A drone shows its state to the operator by a lamp at the tail. Design the clear cover over it. Origin: the deck's upper face on the centre line; y up, z aft from the upright plate that the lamp sits on.
- Lamp board: 74 x 17 mm, centred at y 23, lying on the plate, 1.6 mm thick, with low screw heads at x ±32.
- M3 threads in the plate: (±48, 10) and (±48, 36).
- The lamp's lead comes up through a grommet in the deck at x 0, z 12, and must reach the board.
- Room: brackets stand from x ±66 outward, and a catch begins at y 43.
- It must be visible from behind and to the side, in daylight.
- Drizzle and dust; water must not stay inside.
- One per aircraft, 3,000 a year.

To be seen from the side, the light has to leave through side walls as well as the front, so the cover is a raised box rather than a flat window. It stands 16 mm off the plate and measures 84 x 25 mm, which leaves 3 mm beyond the ends of the board and 2 mm above and below it.

It is moulded in clear polycarbonate, with 2 mm walls, 2° of draft and rounded edges. A 2 mm flange, 106 x 36 mm, carries the four screws outside the lit part and stays clear of the brackets and the catch.

A notch in the lower wall, 9 mm wide at the plate, reaches 12.4 mm aft, just past the grommet's centre. The lead goes up into the box with hardly a bend. The notch points down, so rain does not run in and condensation can leave. It also opens toward the plate, and so needs no slide in the mould.

The model, in build123d:

```python
"""Tail lens."""

import math
from build123d import *

CLEAR = {3: 3.4, 4: 4.5, 5: 5.5, 6: 6.4}
THIN = 2


def about_y(half):
    """Points, and their mirror images on the -x side."""
    return [*half, *[(-p[0], *p[1:]) for p in reversed(half)]]


def lean(height, draft):
    return abs(height) * math.tan(math.radians(draft))


LAMP_Z, LAMP_W, LAMP_H, LAMP_DEPTH = 23, 84, 25, 16
LAMP_SCREWS = about_y([(48, LAMP_Z - 13), (48, LAMP_Z + 13)])


def outline(corners, z=0, inset=0, plane=Plane.XY):
    """A sketch of an anticlockwise polygon with rounded corners, drawn in by inset."""
    arcs = []
    for k, corner in enumerate(corners):
        here = Vector(*corner[:2])
        come = (here - Vector(*corners[k - 1][:2])).normalized()
        go = (Vector(*corners[(k + 1) % len(corners)][:2]) - here).normalized()
        turn = math.atan2(come.cross(go).Z, come.dot(go))
        inward = Vector(-come.Y - go.Y, come.X + go.X).normalized()
        here += inward * inset / math.cos(turn / 2)
        r = max(corner[2] - math.copysign(1, turn) * inset, 0.4) if corner[2:] else 0
        reach = r * math.tan(abs(turn) / 2)
        arcs.append((here - come * reach, here + inward * math.copysign(r / math.cos(turn / 2) - r, turn), here + go * reach))
    with BuildSketch(plane.offset(z)) as sketch:
        with BuildLine():
            for k, arc in enumerate(arcs):
                if (arcs[k - 1][2] - arc[0]).length > 1e-6:
                    Line(arcs[k - 1][2], arc[0])
                if (arc[0] - arc[2]).length > 1e-6:
                    ThreePointArc(*arc)
        make_face()
    return sketch.sketch


def oblong(x0, x1, y0, y1, *radius):
    (x0, x1), (y0, y1) = sorted((x0, x1)), sorted((y0, y1))
    return [(x0, y0, *radius), (x1, y0, *radius), (x1, y1, *radius), (x0, y1, *radius)]


def prism(corners, z0, z1, draft=0, inset=0, mode=Mode.ADD, plane=Plane.XY):
    """An outline drawn from z0 to z1; with draft it narrows toward z1."""
    if draft:
        return loft([outline(corners, z0, inset, plane), outline(corners, z1, inset + lean(z1 - z0, draft), plane)], ruled=True, mode=mode)
    return extrude(outline(corners, z0, inset, plane), z1 - z0, dir=plane.z_dir, mode=mode)


def pegs(spots, z0, z1, d, draft=0, mode=Mode.ADD):
    """Round bosses, d across at z0; with draft they narrow toward z1."""
    ends = (d / 2, d / 2 - lean(z1 - z0, draft))[::1 if z1 > z0 else -1]
    with Locations(*[(x, y, (z0 + z1) / 2) for x, y in spots]):
        return Cone(*ends, abs(z1 - z0), mode=mode) if draft else Cylinder(d / 2, abs(z1 - z0), mode=mode)


def holes(spots, z0, z1, d, draft=0):
    return pegs(spots, z0, z1, d, draft, Mode.SUBTRACT)


CUT = Mode.SUBTRACT


def cup_form(corners, z0, z1, draft, inset, edge):
    way = 1 if z1 > z0 else -1
    with BuildPart() as form:
        prism(corners, z0, z1 - way * inset, draft, inset)
        fillet(form.edges().group_by(Axis.Z)[-(way > 0)], edge - inset)
    return form.part


def cup(corners, z0, z1, draft, wall, edge):
    """A moulded shell, open at z0 and shut at z1, with a rounded edge there."""
    with BuildPart() as shell:
        add(cup_form(corners, z0, z1, draft, 0, edge))
        add(cup_form(corners, z0, z1, draft, wall, edge), mode=CUT)
    return shell.part


LAMP = oblong(-LAMP_W / 2, LAMP_W / 2, LAMP_Z - LAMP_H / 2, LAMP_Z + LAMP_H / 2, 5)
LAMP_NOTCH = [(-4.5, 0), (4.5, 0), (3.8, LAMP_DEPTH - 3.6, 1), (-3.8, LAMP_DEPTH - 3.6, 1)]

with BuildPart() as lens:
    prism(oblong(-53, 53, LAMP_Z - 18, LAMP_Z + 18, 4), 0, THIN)
    prism(LAMP, 0, THIN, inset=1, mode=CUT)
    add(cup(LAMP, 0, LAMP_DEPTH, 2, THIN, 3.5))
    prism(LAMP_NOTCH, -LAMP_Z + 9, -LAMP_Z + 19, mode=CUT, plane=Plane.XZ)  # the way out for the lead
    holes(LAMP_SCREWS, 0, THIN, CLEAR[3])

result = lens.part
```
